This piece closes the tail of a small quadcopter and holds the socket that the pilot plugs the battery into. Sizes in mm; x from the centreline, heights from the ground.
- Plug body: XT30, 10.2 x 5.2 x 9.5 with two corners cut by 1.5, centred at height 27.4, mouth flush with the outer face.
- Plugging in pushes it forward with 40 N.
- Mounting faces, all in one upright plane, have pilot holes for 2.2 tapping screws: two lugs at x ±5.5, height 21.2, and a boss at x 0, height 36.9. The lugs reach forward from the plane and up to height 23.4.
- Below is a deck at height 18.9.
- Above height 23 a cover surrounds it, 17.1 wide inside, narrowing to 16.7 at height 36.6. Its ceiling is at 39.6 in the middle and falls at 26 degrees to each side.
- 20,000 a year.

A flat plate with one collar comes out of a simple two-part mould, and the 40 N push calls for a stiff plastic: PA6-GF30, injection moulded.

The plate is 1.2 mm thick and stands on the deck with a foot 20.6 mm wide. The push at height 27.4 splits between the lugs and the boss, 24 and 16 N. The worst section is just above the collar: 16 N x 5.9 mm over 16.8 x 1.2² / 6 mm³ gives 23 MPa, low for this material.

The collar reaches 6 mm forward from the outer face, so that the plug can be bonded over a real length. About 29 mm of outline x 6 mm is 174 mm², and 40 N over that is 0.23 MPa in the glue. Nothing but glue resists the push, so the joint needs a test. The opening has 0.09 mm of play a side at the collar's rim and narrows toward the outer face, which centres the plug.

The part in build123d (millimetres):

```python
"""Tail plate. Drawn flat: y is the height above the floor, and the plug's socket stands up along z, toward the nose."""

from build123d import *

DRAFT = 1
UP = (Align.CENTER, Align.CENTER, Align.MIN)
TAPPING_CLEAR = 2.4
FRAME_WALL = 1.4
TUNNEL_TOP = 17.5
DECK_TOP = TUNNEL_TOP + FRAME_WALL
LUG_X = 5.5
LUG_Z = 21.2
WALL = 1.2
ROOF_Z = 40.8
RIDGE_HALF = 3.3
TAIL_SCREW_Z = 36.9
PLATE_T = 1.2
SOCKET_L = 6
SOCKET_PLAY = 0.09
XT30_W = 10.2
XT30_H = 5.2
XT30_Z = 27.4


def outline(corners):
    """A polygon; a third number rounds that corner."""
    points = [c[:2] for c in corners]
    area = sum(a[0] * b[1] - b[0] * a[1] for a, b in zip(points, points[1:] + points[:1]))
    with BuildSketch() as shape:
        Polygon(*(points if area > 0 else points[::-1]), align=None)
        for x, y, radius in (c for c in corners if len(c) == 3):
            fillet(shape.vertices().sort_by_distance((x, y, 0))[0], radius)
    return shape.sketch


def drafted(plan, z0, z1, draft=DRAFT):
    """A plan at z0, drawn up or down to z1 and narrowing on its way."""
    with BuildPart() as prism:
        with BuildSketch(Plane.XY.offset(z0)):
            add(plan)
        extrude(amount=z1 - z0, taper=draft)
    return prism.part


def xt30_section(grow=0):
    """Two corners are cut, so that it goes in one way only."""
    w, h, key = XT30_W / 2 + grow, XT30_H / 2 + grow, 1.5 + grow * 0.6
    return outline([(-w, -h), (w - key, -h), (w, key - h), (w, h - key), (w - key, h), (-w, h)])


side = [(10.3, DECK_TOP), (10.3, 21.8, 0.8), (8.5, 22.6), (8.3, 36.6, 0.8), (RIDGE_HALF - 0.4, ROOF_Z - WALL - 0.3)]
with BuildPart() as plate:
    extrude(outline(side + [(-x, *rest) for x, *rest in side[::-1]]), amount=PLATE_T)
    with Locations((0, XT30_Z)):
        add(drafted(xt30_section(1.05), PLATE_T, SOCKET_L, 0.6))
        add(drafted(xt30_section(SOCKET_PLAY), SOCKET_L, 0, 0.6), mode=Mode.SUBTRACT)
    with Locations((-LUG_X, LUG_Z), (LUG_X, LUG_Z), (0, TAIL_SCREW_Z)):
        Cylinder(TAPPING_CLEAR / 2, PLATE_T, align=UP, mode=Mode.SUBTRACT)

result = plate.part
```
